The back half of a busbar joint's sleeve is wanted: it closes a pressed steel front cover, and trunking casings 92 mm high slide in from both ends. With the joint's middle and the casings' rear edges as datum, the cover is 198 mm long, and its side walls have their outer faces 48 mm above and below mid-height, flare outward at 14 degrees from 94.3 mm either side of the middle, and end 3 mm in front of the casings' rear edges; a plastic block in the middle stands 0.1 mm behind those edges. No more than 8 mm may be used behind the casings; the sleeve guides them in against a push of up to 190 N and shares the run's weight, about 12 N a joint. It is earthed and may get wet, and 3,000 are needed a year.

Earthing and guiding ask for a thin metal shell, so it is 0.8 mm galvanised DX51D. At 3,000 a year a blanking die is hard to pay for: the blank is laser cut, then pressed and trimmed.

The section is a wide U whose side walls lap outside the cover's, with inner faces 48 mm from mid-height, so the two can be spot welded along the laps. Its back lies 0.8 mm behind the casings' edges, which leaves them play and clears the block by 0.7 mm.

The shell is 194 mm long. A bead 88 mm either side of the middle, 2 mm high on the back and 1.5 mm on the side walls, stiffens each end and takes the outside to 3.6 mm behind the casings. Beyond the beads the mouths flare at 14 degrees and lead the casings in.

The front edges turn outward as lips, which stiffen the long sides; they run out over the last 4 mm. Corners have a 2.4 mm radius and the beads' flanks slope, so the press tool needs no undercut.

CAD program (FreeCAD, mm):

```python
"""Joint housing. x = 0 is the joint's middle and z = 0 mid-height; y runs to the rear, with the casings' rear edges at y = 9.5."""

import FreeCAD as App
import Part
from FreeCAD import Vector
from math import cos, radians, sin, tan

HEIGHT = 92
DEPTH = 27.5
SHEET = 0.8
COVER_TOP = 47.2
HOUSING_X, HOUSING_BACK, HOUSING_TOP, RAIL_Y, RAIL_Z, RAIL_BEAD, RAIL_RUNOUT = 97, 10.3, COVER_TOP + SHEET, -10, 51.2, 1.5, 4
BEAD_X = 88
BEAD_W = 4
BEAD_H = 2
BEAD_SLOPE = 50
PRESS_R = 2.4
TRIM = 20
MOUTH_ANGLE = 14

X_AXIS = Vector(1, 0, 0)


def both_sides(half):
    return [(u, -v) for u, v in reversed(half)] + half


def rounded(corners, skin):
    """The closed wire through the corners, rounded by PRESS_R and then grown by skin."""
    arcs = []
    for i, corner in enumerate(corners):
        before = (corner - corners[i - 1]).normalize()
        after = (corners[(i + 1) % len(corners)] - corner).normalize()
        out_before, out_after = before.cross(X_AXIS), after.cross(X_AXIS)
        centre = corner + (after - before) * PRESS_R
        arcs.append((
            corner - before * PRESS_R + out_before * skin,
            centre + (before - after).normalize() * PRESS_R + (out_before + out_after).normalize() * skin,
            corner + after * PRESS_R + out_after * skin,
        ))
    edges = []
    for i, arc in enumerate(arcs):
        edges.append(Part.LineSegment(arcs[i - 1][2], arc[0]).toShape())
        edges.append(Part.Arc(*arc).toShape())
    return Part.Wire(edges)


def beaded_form(section, skin):
    """The solid within a pressing's inside (skin 0) or outside: a plain middle, then a bead and a flared mouth at each end."""
    def outline(x, **form):
        return rounded([Vector(x, y, z) for y, z in both_sides(section(**form))], skin)

    root_r, crest_r, slope = PRESS_R + SHEET - skin, PRESS_R + skin, radians(BEAD_SLOPE)
    run, rise = (root_r + crest_r) * sin(slope), (root_r + crest_r) * (1 - cos(slope))
    flank = [(run - root_r * sin(a), root_r * (1 - cos(a)) / rise) for a in (0, slope / 2, slope)]
    flank += [(crest_r * sin(a), 1 - crest_r * (1 - cos(a)) / rise) for a in (slope / 2, 0)]
    outlines = [outline(BEAD_X - BEAD_W / 2 - x, bead=bead) for x, bead in flank]
    middle_x, throat = BEAD_X - BEAD_W / 2 - run, BEAD_X + BEAD_W / 2 + run
    mouth = [outline(throat), outline(throat + TRIM, flare=TRIM * tan(radians(MOUTH_ANGLE)))]

    rising = Part.makeLoft(outlines, True, False, False, 8)
    crest = Part.Face(outlines[-1]).extrude(Vector(BEAD_W, 0, 0))
    falling = rising.mirror(Vector(BEAD_X, 0, 0), X_AXIS)
    end = [rising, crest, falling, Part.makeLoft(mouth, True, True)]
    middle = Part.Face(outline(-middle_x)).extrude(Vector(2 * middle_x, 0, 0))
    return middle.multiFuse(end + [s.mirror(Vector(0, 0, 0), X_AXIS) for s in end]).removeSplitter()


def housing_section(bead=0, flare=0):
    top = HOUSING_TOP + bead * RAIL_BEAD + flare
    return [(HOUSING_BACK + bead * BEAD_H + flare, top), (RAIL_Y, top), (RAIL_Y, RAIL_Z + TRIM), (RAIL_Y - TRIM, RAIL_Z + TRIM)]


housing = beaded_form(housing_section, SHEET).cut(beaded_form(housing_section, 0))
housing = housing.common(Part.makeBox(
    2 * HOUSING_X, DEPTH - (RAIL_Y - 1), 2 * RAIL_Z, Vector(-HOUSING_X, RAIL_Y - 1, -RAIL_Z)))

# the rails' lips run out at the ends
runout = Part.Face(Part.makePolygon([
    Vector(HOUSING_X - RAIL_RUNOUT, RAIL_Y, -HEIGHT),
    Vector(HOUSING_X, RAIL_Y - RAIL_RUNOUT, -HEIGHT),
    Vector(HOUSING_X, RAIL_Y + RAIL_RUNOUT, -HEIGHT),
    Vector(HOUSING_X - RAIL_RUNOUT, RAIL_Y, -HEIGHT),
])).extrude(Vector(0, 0, 2 * HEIGHT))
housing = housing.cut(runout).cut(runout.mirror(Vector(0, 0, 0), X_AXIS))

result = housing.removeSplitter()
Part.show(result)
```
